This is the curved wall of a blower housing. It gathers the air that leaves the wheel and leads it to a duct.

Datum: shaft axis; x across, y up, seen from the inlet.

- The wheel is 180 in diameter, has forward-curved blades and turns anticlockwise at 2800 rpm.
- It delivers 382 m³/h against 780 Pa.
- Two flat side plates, 102 apart, are welded to the wall's edges. They reach from x = -135 to 166. Their top edge is at y = 112 left of x = 44, with a corner radius of 110 at the far left, and at y = 170 to the right of it.
- The outlet faces up at y = 170, into a duct of 98.4 bore centred on x = 105.
- The air has passed only a coarse filter.

The yearly need is 400.

Air gathers round the wheel, so the gap must grow in the direction of rotation. A true spiral would need continuous rolling; I build it from four arcs joined by straights. A workshop can roll the three large ones, bend the tongue, whose inside radius of 10 is too tight for the rolls, on a press brake, and check them all with templates.

From the tongue the inner face passes 104 above the axis, 127 to the left, 143 below and 158 to the right. Against a wheel radius of 90, the gaps are 14, 37, 53 and 68. The inside radii along that path are 110, 133 and 148, and the tongue has 11 on the air's side, so the air meets a rounded edge there.

The outlet is 106 x 102, close to the duct's bore, and passes the air at about 10 m/s.

One strip 102 wide, laser-cut from 1.21 mm galvanised DX51D, rolled and bent, has no seam along the air's path. The side plates hold both edges, so it needs no more thickness. It is powder coated with the welded housing.

The model, in CadQuery:

```python
"""Scroll wrap."""

import cadquery as cq

LIGHT = 1.21
SCROLL_W = 102
OUTLET_TOP = 170
SCROLL_OUT, SCROLL_DOWN, SCROLL_IN, SCROLL_UP, TONGUE = 158, 143, 127, 104, 52
SCROLL_RADII = (148, 133, 110, 10)

r1, r2, r3, r4 = SCROLL_RADII

wrap = (
    cq.Workplane("XY")
    # inner face, from the outlet round to the tongue
    .moveTo(SCROLL_OUT, OUTLET_TOP)
    .lineTo(SCROLL_OUT, -SCROLL_DOWN + r1)
    .tangentArcPoint((SCROLL_OUT - r1, -SCROLL_DOWN), relative=False)
    .lineTo(-SCROLL_IN + r2, -SCROLL_DOWN)
    .tangentArcPoint((-SCROLL_IN, -SCROLL_DOWN + r2), relative=False)
    .lineTo(-SCROLL_IN, SCROLL_UP - r3)
    .tangentArcPoint((-SCROLL_IN + r3, SCROLL_UP), relative=False)
    .lineTo(TONGUE - LIGHT - r4, SCROLL_UP)
    .tangentArcPoint((TONGUE, SCROLL_UP + LIGHT + r4), relative=False)
    .lineTo(TONGUE, OUTLET_TOP)
    # outer face, back to the outlet
    .lineTo(TONGUE - LIGHT, OUTLET_TOP)
    .lineTo(TONGUE - LIGHT, SCROLL_UP + LIGHT + r4)
    .tangentArcPoint((TONGUE - LIGHT - r4, SCROLL_UP + LIGHT), relative=False)
    .lineTo(-SCROLL_IN + r3, SCROLL_UP + LIGHT)
    .tangentArcPoint((-SCROLL_IN - LIGHT, SCROLL_UP - r3), relative=False)
    .lineTo(-SCROLL_IN - LIGHT, -SCROLL_DOWN + r2)
    .tangentArcPoint((-SCROLL_IN + r2, -SCROLL_DOWN - LIGHT), relative=False)
    .lineTo(SCROLL_OUT - r1, -SCROLL_DOWN - LIGHT)
    .tangentArcPoint((SCROLL_OUT + LIGHT, -SCROLL_DOWN + r1), relative=False)
    .lineTo(SCROLL_OUT + LIGHT, OUTLET_TOP)
    .close()
    .extrude(SCROLL_W)
)

result = wrap
```
